- Purpose: keep fingers out of the mesh between a pinion and the slewing ring on an AGV's lift, and out of the gap below it.
- Datum: the ring's axis, heights from the lift plate's underside.
- The pinion stands at (215, −110), with a tip radius of 37.5 mm. The ring's teeth reach a radius of 210 mm, between 25 and 45 mm high.
- The lift plate is 20 mm thick and has an ear round the pinion: 84 mm wide, out to x = 257, with outer corners of radius 30 mm. Its main edge is at x = 190 behind the ear and 210 ahead of it. Skirts along that edge stop 4 mm short of the ear.
- M4 threads in the ear's two sides, at x = 220, 10 mm high.
- A turning load plate passes at 52 mm. Pockets in its underside are 9 mm deep and reach in to 256 mm from the ring's axis.
- Raised, the deck is at −24 mm. Its opening clears the ear by 6 mm.
- 400 a year.

One sheet can close both gaps if it wraps the ear and stands taller than the plate. I use 1.5 mm DC01, laser-cut and bent into a U with two 30 mm radii that follow the ear. It runs from −24 mm, level with the deck when raised, to 48 mm, which leaves 4 mm under the turning plate. Its inner face is 42 mm from the pinion's axis, 4.5 mm clear of the teeth.

Above the lift plate both legs run on inward, across its top, until they are about 4 mm from the ring's teeth. This shuts the way into the mesh from each side. Below 21 mm the legs are cut back to 4 mm outside the plate's main edge, or they would run into it.

Two 4.5 mm holes meet the threads in the ear's sides, so the guard slides on from outside and comes off without touching the ring. Zinc plating protects it.

The guard reaches out to 289 mm from the ring's axis, so load plate pockets that reach in to 256 mm pass over its wall, and through the 13 mm there a finger can reach the pinion or be sheared between a pocket's edge and the guard. A taller guard is no cure, as the plate between the pockets would hit it. I have therefore asked the load plate's designer to start the pockets at least 300 mm from the axis. Solid plate then covers the guard with 11 mm to spare, and the gap is 4 mm over the whole wall. The guard keeps fingers out only under such a plate, so the turntable mustn't run with pockets that reach further in.

The model, in CadQuery:

```python
"""Pinion guard. Carries the skirt round the lift plate's ear, and closes the nip between pinion and ring."""

import math
import cadquery as cq

TOP = 320
MAT_T = 3
PLATE_T = 15
RING_H = 32
FRAME = (380, 432)
FRAME_T = 20
FRAME_EAR = 42
FRAME_EAR_R = 30
CHEEK_X = 210
PLATE_Z = TOP - MAT_T - PLATE_T
RING_Z = PLATE_Z - RING_H
FRAME_Z = RING_Z - FRAME_T
SKIRT_T, SKIRT_DROP, SKIRT_GAP = 1.5, 24, 4
MODULE = 3
RING_TEETH = 138
TURN_TEETH = 23
TURN_BEARING, TURN_DISTANCE = -27, MODULE * (RING_TEETH + TURN_TEETH) / 2
CLEAR = {3: 3.4, 4: 4.5, 5: 5.5, 6: 6.6, 8: 9, 10: 11}


def polar(radius, angle):
    return radius * math.cos(math.radians(angle)), radius * math.sin(math.radians(angle))


TURN_AT = polar(TURN_DISTANCE, TURN_BEARING)
RING_TIP_R = MODULE * (RING_TEETH / 2 + 1)

top, step = PLATE_Z - FRAME_Z - SKIRT_GAP, FRAME_T + 1
rear_y, front_y = TURN_AT[1] - FRAME_EAR, TURN_AT[1] + FRAME_EAR
rear_end, front_end = (math.sqrt((RING_TIP_R + SKIRT_GAP) ** 2 - y**2) for y in (rear_y, front_y))

# Round the pinion, from rear to front, and back along the inside
x, y = TURN_AT
inner, outer = FRAME_EAR, FRAME_EAR + SKIRT_T
bend = FRAME_EAR - FRAME_EAR_R  # from the pinion's axis to the bends' centres
part = (
    cq.Workplane("XY", origin=(0, 0, -SKIRT_DROP))
    .moveTo(rear_end, y - outer)
    .lineTo(x + bend, y - outer)
    .tangentArcPoint((x + outer, y - bend), relative=False)
    .lineTo(x + outer, y + bend)
    .tangentArcPoint((x + bend, y + outer), relative=False)
    .lineTo(front_end, y + outer)
    .lineTo(front_end, y + inner)
    .lineTo(x + bend, y + inner)
    .tangentArcPoint((x + inner, y + bend), relative=False)
    .lineTo(x + inner, y - bend)
    .tangentArcPoint((x + bend, y - inner), relative=False)
    .lineTo(rear_end, y - inner)
    .close()
    .extrude(top + SKIRT_DROP)
)

# Room for the frame and the cheek
for end_x, wall_y in ((FRAME[0] / 2, rear_y), (CHEEK_X, front_y)):
    part = part.cut(
        cq.Workplane("XY", origin=(0, wall_y, -SKIRT_DROP))
        .box(2 * (end_x + SKIRT_GAP), FRAME_EAR, step + SKIRT_DROP, centered=(True, True, False))
    )

# Ear screws, through both walls
part = part.cut(
    cq.Workplane("XZ", origin=(CHEEK_X + 10, TURN_AT[1], FRAME_T / 2))
    .circle(CLEAR[4] / 2)
    .extrude(outer + 1, both=True)
)

result = part
```
